A small robot drops 30 mm cubes into a bin. This part is the bin's floor, and brings up to three cubes (1 N) out rearward by hand.

Datum: the bin's middle, its front face and its underside.

- Side walls: inner faces 72 mm each side of the middle. Each has a ledge 2.5 mm wide, its top at 1.2 mm, and above it a bead whose underside rises inward at 45 degrees from 3.0 mm at the wall.
- Front wall: 2 mm thick, with a mouth 104 mm wide.
- Rear wall: 99 to 101 mm back. Its door is 108.4 mm wide and 42 mm high; beside the door the wall's lower edge is at 3.4 mm.
- Corner posts fill the last 9.5 mm before the rear wall, from 67 mm outward, above 3.4 mm.
- Behind the bin a bar crosses at 38 mm; the cubes must pass under it.
- It stays shut when the robot tilts, and opens without tools.
- One a year, used indoors.

The cubes have to leave through the rear door, so the floor is a drawer. I print it solid in PETG, flat with its walls up, so that the latch bends along its layers.

The tray is 104 mm wide and 97.6 mm long inside, room for three cubes in a row either way. Its bottom is only 1.2 mm thick: a cube's top then stands at 32.4 mm and clears the bar by 5.6 mm. Runners 1.8 mm thick slide between ledge and bead. A ridge in the mouth, 4.6 mm above the tray, takes the cubes along when the drawer is pulled.

The latch is a tongue cut from one runner, 11 mm wide. Its barb catches inside the rear wall and reaches 2.2 mm above that wall's lower edge. Pressing the grip outside down by about 4.7 mm frees it, which takes about 4 N and strains the root by 1.1 percent. The barb's sloping front lets the drawer snap shut. Each runner also has a long window.

CAD program (build123d, mm):

```python
"""Bin floor. X runs across from the bin's middle, Y rearward with the bin's front face at 113, Z up with the bin's underside at 10."""

from build123d import *

HALF = 75
BOTTOM = 10
BIN_Y = (113, 214)
WALL = 2
SIDE_WALL = 3
FLOOR_T = 1.8
BIN_MOUTH = 104
LEDGE_T = 1.2
FLOOR_PLAY = 0.4
DRAWER_T = 1.2
DRAWER_WALL = 1.4
DRAWER_TOP = 30
RIDGE_H = 4
RUNNER_WINDOW = ((55, 66), (121, 176))  # x, y
LATCH_X = 61
LATCH_Y = (190, 226)
LATCH_W = 11
LATCH_SLIT = 1
BARB = (7, 2.6)
GRIP = (3, 5)
LOW = (Align.MIN, Align.MIN)
FLOOR_Z = BOTTOM + LEDGE_T


def span(u, v, plane=Plane.XY):
    """A rectangle from u[0] to u[1] and from v[0] to v[1]."""
    with BuildSketch(plane) as sketch:
        with Locations((min(u), min(v))):
            Rectangle(abs(u[1] - u[0]), abs(v[1] - v[0]), align=LOW)
    return sketch.sketch


BIN_INNER = HALF - SIDE_WALL
DRAWER_HALF = BIN_MOUTH / 2 + DRAWER_WALL


def paired(u, v, plane):
    """A rectangle, and its like on the other side of the middle."""
    with BuildSketch(plane) as sketch:
        with Locations(*[(s * sum(u) / 2, sum(v) / 2) for s in (1, -1)]):
            Rectangle(u[1] - u[0], v[1] - v[0])
    return sketch.sketch


(front, rear), base = BIN_Y, Plane.XY.offset(FLOOR_Z)
top, catch, half, runner, nose = FLOOR_Z + FLOOR_T, rear - WALL - 0.2, LATCH_W / 2, BIN_INNER - FLOOR_PLAY, BIN_MOUTH / 2 - FLOOR_PLAY
with BuildPart() as floor:
    extrude(span((-DRAWER_HALF, DRAWER_HALF), (front + WALL, rear), base), amount=DRAWER_TOP - FLOOR_Z)
    extrude(span((-runner, runner), (front + WALL, rear), base), amount=FLOOR_T)
    extrude(span((-BIN_MOUTH / 2, BIN_MOUTH / 2), (front, rear - DRAWER_WALL), base.offset(DRAWER_T)), amount=DRAWER_TOP, mode=Mode.SUBTRACT)
    extrude(paired(*RUNNER_WINDOW, base), amount=FLOOR_T, mode=Mode.SUBTRACT)
    extrude(span((-nose, nose), (front + FLOOR_PLAY, front + WALL), base), amount=FLOOR_T + RIDGE_H)  # the ridge takes the cubes along
    extrude(span((LATCH_X - half - LATCH_SLIT, LATCH_X + half + LATCH_SLIT), LATCH_Y, base), amount=FLOOR_T, mode=Mode.SUBTRACT)
    with BuildSketch(Plane.YZ.offset(LATCH_X)):  # the latch: its barb catches inside the bin's rear wall, until a finger presses the grip down and draws the floor out
        add(span(LATCH_Y, (FLOOR_Z, top)))
        add(span((LATCH_Y[1] - GRIP[0], LATCH_Y[1]), (top, top + GRIP[1])))
        Polygon((catch - BARB[0], top), (catch, top), (catch, top + BARB[1]), (catch - 1, top + BARB[1]), align=None)
    extrude(amount=half, both=True)

result = floor.part
```
